Design the piece that joins a bought castor to its carrier plate. The castor has an M10 stem, 15 mm long, above a 14 mm hexagon that tightens against your part's lower face. Above is a flat 6 mm mild-steel plate with no hole over the stem; its tip is rounded to 14 mm radius about the stem's axis, and your part must be permanently fixed to its underside. The stem mustn't touch the plate.

One castor may briefly carry the whole 18 kg unit, with the wheel's contact 20 mm off the axis: 180 N and 3.6 N m. Castors wear out in rental use and get replaced, so the thread must survive that. Wet floors. Quantity: 800 a year.

A length of 15 mm round bar, sawn and tapped, does the whole job. It is S235 so that it welds to the plate.

The length is 16 mm. The 15 mm stem is then engaged over its full length, one and a half diameters, and ends 1 mm short of the plate. The M10 thread runs right through, so the tap has no blind bottom to clear.

Outside the thread 2.5 mm of wall remains. As a ring of 15 over 10 mm its section modulus is 266 mm³, so 3.6 N m gives about 14 MPa. The 15 mm face also gives the castor's 14 mm hexagon something to tighten against, and inside the plate's 14 mm tip radius it leaves 6.5 mm all round for a weld. It is tumbled, and coated with the plate against wet floors. The thread is plugged for the coating, which would make the stem bind, and is greased whenever a castor goes in, so that it doesn't rust fast.

CAD program (CadQuery, mm):

```python
"""Caster sleeve. Welded under the outrigger's tip; it takes the caster's M10 stem."""

import cadquery as cq

SLEEVE_D = 15
SLEEVE_H = 16

result = cq.Workplane("XY").circle(SLEEVE_D / 2).circle(10 / 2).extrude(SLEEVE_H)
```
